A robot must feel forces to 50 N and moments to 10 Nm in all six directions at its tool. This elastic body stands between tool plate and wrist. Z is 0 at the tool face, the wrist toward −Z.

- Tool plate: bears at −13.5 mm on the hub alone, relieved by 0.5 mm over the beams and the ring's floor, with an 8 mm pilot, three M4 threads on a 19.5 mm radius at 60°, 180° and 300°, and a 3 mm dowel at X = −12.5. Its 63 mm rim ends at −6.2; an O-ring, 58 mm inside with a 1.5 mm cord, seals behind it.
- Wrist: 75 mm across, seat at −17.5 mm, bore 59 mm. Six M3 screws from behind on a 33.6 mm radius, every 60° from 30°, engage 5 mm; a 3 mm dowel sits on X there.
- Behind, an amplifier board on three M3 standoffs, on a 22 mm radius at 90°, 210° and 330°, reads six half bridges. Foil gauges, 14 × 4.4 mm, hold two each.
- Wrist peak 28 Nm; brake slip up to 53 Nm.
- 4,000 a year.

Six readings from gauges with two half bridges each call for three gauged beams. Ring, beams and hub are one piece, since screwed joints would slip and spoil the zero.

Each beam is 5 mm wide, for a 4.4 mm gauge, and 7 mm thick. The sum of its half bridges reads bending along Z, their difference bending across it. I estimate 29 millionths of strain at 50 N, 705 at 10 Nm, and about 220 MPa at the wrist's 28 Nm. Without an overload stop, the beams must also bear the brake's 53 Nm, which stresses them to about 420 MPa. That is over the yield of 6061, hence 7075-T6, which yields at about 500. At 6 mm they would reach about 570 MPa and bend for good; the seventh millimetre costs a quarter of the signal. It lies toward the wrist, so the floor's back is at −20.5 mm, and the tool plate's M4 × 12 screws engage 5 mm.

The body is turned from bar as a cup with a 7 mm floor. Three slots, 3 mm wide, run along the beams and round the hub's lobes. The board's threads lie outside the slots, on the fixed ring, so its weight isn't measured. The rim stays 0.3 mm clear of the tool plate.

The model, in CadQuery:

```python
"""Force sensor flexure. Ring, beams and hub in one piece. At the gauges, 50 N along the axis strains the beams by 29 millionths and 10 Nm of tilt by 705; the wrist's 28 Nm stresses them to 220 MPa, and its brake's 53 Nm to 420."""

from math import cos, radians, sin
import cadquery as cq

EDGE = 0.3  # edge break
LEAD = 0.5  # lead-in chamfer
PITCH = {2: 0.4, 2.5: 0.45, 3: 0.5, 4: 0.7, 5: 0.8, 6: 1}
CLEAR = {2: 2.4, 2.5: 2.9, 3: 3.4, 4: 4.5, 5: 5.5, 6: 6.6}
DOWEL = 3
DOWEL_SLOT = (0.02, 0.6)  # beside a pilot, a dowel stands in a radial slot that is so much wider and longer

NECK = 37.5
TOOL_SPIGOT = (31.5, 6.5)
TOOL_ROOM = (29.5, 41)  # open toward the force sensor, which carries the tool board: radius, its end behind the tool face
FORCE_SENSOR = (17.5, TOOL_ROOM[0], 3)  # from the tool face to the ring's back, its pilot's radius and length
FORCE_SCREWS = (6, 33.6, 25, 5, 6)  # M3, through the flange's wall from under its clamp: count, radius, long, engaged, counterbore; the ring's dowel is on X
FORCE_SLIP = 0.05  # off the radius of the ring's pilot, so that the flange never strains the ring
FORCE_GAP = 0.3  # between the tool plate and the ring
FORCE_SEAL = (29, 1.5, 1.25, 31.1)  # O-ring behind the plate's rim: radius of the plate's neck, cord, fitted height, radius of its rebate
FORCE_HUB = (4, 4)  # the plate's pilot in the hub: radius, long
FORCE_DOWEL = (8, 12.5)  # long; radius of the one in the hub
BEAM = (5, 7, 26)  # wide, thick (at 6 the brake's 53 Nm would bend it for good), radius of its outer end
LOBES_AT = (60, 180, 300)
LOBE = (10, 19.5, 4, 12)  # of the hub: wide; its screw's radius, thread and length
FLEXURE_SLOT = 3
TOOL_BOARD = (28, 22, 6)  # radius, standoffs' radius and length
TOOL_POSTS = (30, 150, 270)  # on the ring's side of the slots


def polar(radius, angle):
    return (radius * cos(radians(angle)), radius * sin(radians(angle)))


def circle_of(count, radius, start=0.5):
    return [polar(radius, (k + start) * 360 / count) for k in range(count)]


def drill(steps):
    """A cutter that rises from z = 0; steps are (diameter, depth) from the mouth inward, and end in the drill's point."""
    section = [(0, -0.5), (steps[0][0] / 2, -0.5), *((d / 2, depth) for d, depth in steps)]
    return cq.Workplane("XZ").polyline(section).close().revolve(360, (0, 0), (0, 1))


def tapped(d, depth):
    """A blind thread, drilled three pitches deeper."""
    core, end = d - PITCH[d], depth + 3 * PITCH[d]
    return drill([(d, depth), (core, depth), (core, end), (0, end + 0.18 * core)])


def reamed(d, depth):
    """Blind, and drilled a little deeper."""
    core, end = d - 0.2, depth + 1
    return drill([(d, depth), (core, depth), (core, end), (0, end + 0.18 * core)])


TOOL_POST_POINTS = [polar(TOOL_BOARD[1], a) for a in TOOL_POSTS]
FLEXURE_POSTS = [(x, -y) for x, y in TOOL_POST_POINTS]  # the board faces away from the tool
FORCE_POINTS, FORCE_PEG = circle_of(*FORCE_SCREWS[:2]), (FORCE_SCREWS[1], 0)
FORCE_BACK = -FORCE_SENSOR[0] - FORCE_SENSOR[2]
FORCE_WEB = FORCE_BACK + BEAM[1]
LOBE_POINTS, HUB_PEG = [polar(LOBE[1], a) for a in LOBES_AT], (-FORCE_DOWEL[1], 0)
PEG_HOLE = FORCE_DOWEL[0] / 2


def flexure_section():
    (length, pilot, _), (neck, _, fitted, rebate), radius, face = FORCE_SENSOR, FORCE_SEAL, NECK, -TOOL_SPIGOT[1]
    bore, floor = neck + FORCE_GAP, face + FORCE_GAP - fitted
    pilot -= FORCE_SLIP
    return [
        (FORCE_HUB[0], FORCE_BACK),
        (pilot - LEAD, FORCE_BACK), (pilot, FORCE_BACK + LEAD),
        (pilot, -length),
        (radius - EDGE, -length), (radius, -length + EDGE),
        (radius, face - 1.2), (radius - 1.2, face),
        (rebate, face), (rebate, floor),
        (bore, floor), (bore, FORCE_WEB), (FORCE_HUB[0], FORCE_WEB),
    ]


def web_plane():
    return cq.Workplane("XY", origin=(0, 0, FORCE_BACK))


def flexure_slot():
    """One slot: in along a beam, round the lobe on X, and out along the next beam."""
    beside, half, radius, between = (BEAM[0] + FLEXURE_SLOT) / 2, (LOBE[0] + FLEXURE_SLOT) / 2, LOBE[1], radians(LOBES_AT[0])
    tip_x = BEAM[2] * cos(between) + beside * sin(between)
    tip_y = BEAM[2] * sin(between) - beside * cos(between)
    crotch = (beside + half * cos(between)) / sin(between)
    return (
        web_plane()
        .moveTo(tip_x, -tip_y)
        .lineTo(crotch, -half)
        .lineTo(radius, -half)
        .threePointArc((radius + half, 0), (radius, half))
        .lineTo(crotch, half)
        .lineTo(tip_x, tip_y)
        .wire()
        .offset2D(FLEXURE_SLOT / 2)
        .extrude(BEAM[1])
    )


flexure = cq.Workplane("XZ").polyline(flexure_section()).close().revolve(360, (0, 0), (0, 1))

slot = flexure_slot()
for angle in LOBES_AT:
    flexure = flexure.cut(slot.rotate((0, 0, 0), (0, 0, 1), angle))

flexure = (
    flexure
    .cut(web_plane().pushPoints(LOBE_POINTS).circle(CLEAR[LOBE[2]] / 2).extrude(BEAM[1]))
    .cut(web_plane().pushPoints([HUB_PEG]).slot2D(DOWEL + DOWEL_SLOT[1], DOWEL + DOWEL_SLOT[0]).extrude(BEAM[1]))
    .cut(web_plane().pushPoints(FLEXURE_POSTS).circle(3 / 2).extrude(BEAM[1]))
)

thread = tapped(3, FORCE_SCREWS[3] + 1)
for x, y in FORCE_POINTS:
    flexure = flexure.cut(thread.translate((x, y, -FORCE_SENSOR[0])))
flexure = flexure.cut(reamed(DOWEL, PEG_HOLE).translate((*FORCE_PEG, -FORCE_SENSOR[0])))

result = flexure
```
